The outer arm of a robot begins at the elbow with a round housing. Heights count from the axis of that arm, a 110 mm square tube with 5 mm walls that is welded to the housing's front. Inside, a 20 mm disc with its top at +17 mm joins the housing to the elbow's reducer. Above the disc, a fixed stop sweeps a circle of 115.5 mm radius, and the still half of the elbow, 260 mm across, begins at +70 mm. Below the disc, three cables and an air hose, 6 to 10 mm thick, lie in a slack loop and pass on into the tube; a removable lid closes the bottom. The joint carries 3.9 kN m of tilt and 2 kN m of torque. Sixty a year, in wood dust.

A ring that takes a disc inside and a tube outside can come from round S355 tube. 260 mm is not a standard size, so a piece of 273 mm tube with a 25 mm wall is turned to 260 mm across, bored to leave a 12 mm wall, and faced to 126 mm. The inside radius of 118 mm clears the sweeping stop by 2.5 mm, and the outside is flush with the upper half of the elbow.

The ring runs from -60 to +66 mm. This leaves 4 mm to the still half, and at least 5 mm beyond the arm tube at top and bottom for the weld.

The cables pass through a milled window 80 x 42 mm, wholly below the disc. It is narrower than the 100 mm between the arm tube's side walls, so the welds of those walls land on full steel. Six M5 threads for the lid sit in the middle of the 12 mm wall, with 3.5 mm on each side.

The model, in FreeCAD:

```python
"""Lower shell. Its bottom face is z = 0, which lies 60 mm below the arm's axis; the arm points to +y."""

import math
import FreeCAD as App
import Part
from FreeCAD import Vector

DOWN = Vector(0, 0, -1)


def ring_of(d, count, start=0.0, at=(0, 0)):
    """Points on a bolt circle."""
    turns = [math.radians(start + 360 * k / count) for k in range(count)]
    return [(at[0] + d / 2 * math.cos(t), at[1] + d / 2 * math.sin(t)) for t in turns]


G18, G14, PG11, SENSOR_D = 9.73, 13.16, 18.6, 18
PITCH = {4: 0.7, 5: 0.8, 6: 1, 8: 1.25, 10: 1.5, 12: 1.75, 16: 2, 20: 2.5, G18: 0.907, G14: 1.337, PG11: 1.411, SENSOR_D: 1}
TAP_DRILL = {4: 3.3, 5: 4.2, 6: 5, 8: 6.8, 10: 8.5, 12: 10.2, 16: 14, 20: 17.5, G18: 8.8, G14: 11.8, PG11: 17.5, SENSOR_D: 17}
ELBOW_D = 260
LOWER_WALL = 12
LOWER_H = 126
LID_SCREWS_ELBOW = ring_of(ELBOW_D - LOWER_WALL, 6)
CABLE_WINDOW = (80, 42, 32)


def drill(body, places, way, d, depth):
    """Holes into a face whose outward normal is way."""
    return body.cut([Part.makeCylinder(d / 2, depth, p, way * -1) for p in places])


def tap(body, places, way, d, depth):
    """A blind thread, with its tap hole three pitches deeper."""
    body = drill(body, places, way, d, depth)
    return drill(body, places, way, TAP_DRILL[d], depth + math.ceil(3 * PITCH[d]))


def window(body, place, w, h, r, depth):
    """A rounded opening centred on place, cut towards -y."""
    opening = Part.makeBox(w, depth, h, place - Vector(w / 2, depth, h / 2))
    corners = [e for e in opening.Edges if e.BoundBox.YLength > depth / 2]
    return body.cut(opening.makeFillet(r, corners))


def elbow_shell(height, wall, lid_face, way):
    body = Part.makeCylinder(ELBOW_D / 2, height)
    body = body.cut(Part.makeCylinder(ELBOW_D / 2 - wall, height))
    return tap(body, [Vector(x, y, lid_face) for x, y in LID_SCREWS_ELBOW], way, 5, 10)


def make_lower_shell():
    shell = elbow_shell(LOWER_H, LOWER_WALL, 0, DOWN)
    return window(shell, Vector(0, ELBOW_D / 2, CABLE_WINDOW[2]), *CABLE_WINDOW[:2], 8, 40)


result = make_lower_shell()
Part.show(result)
```
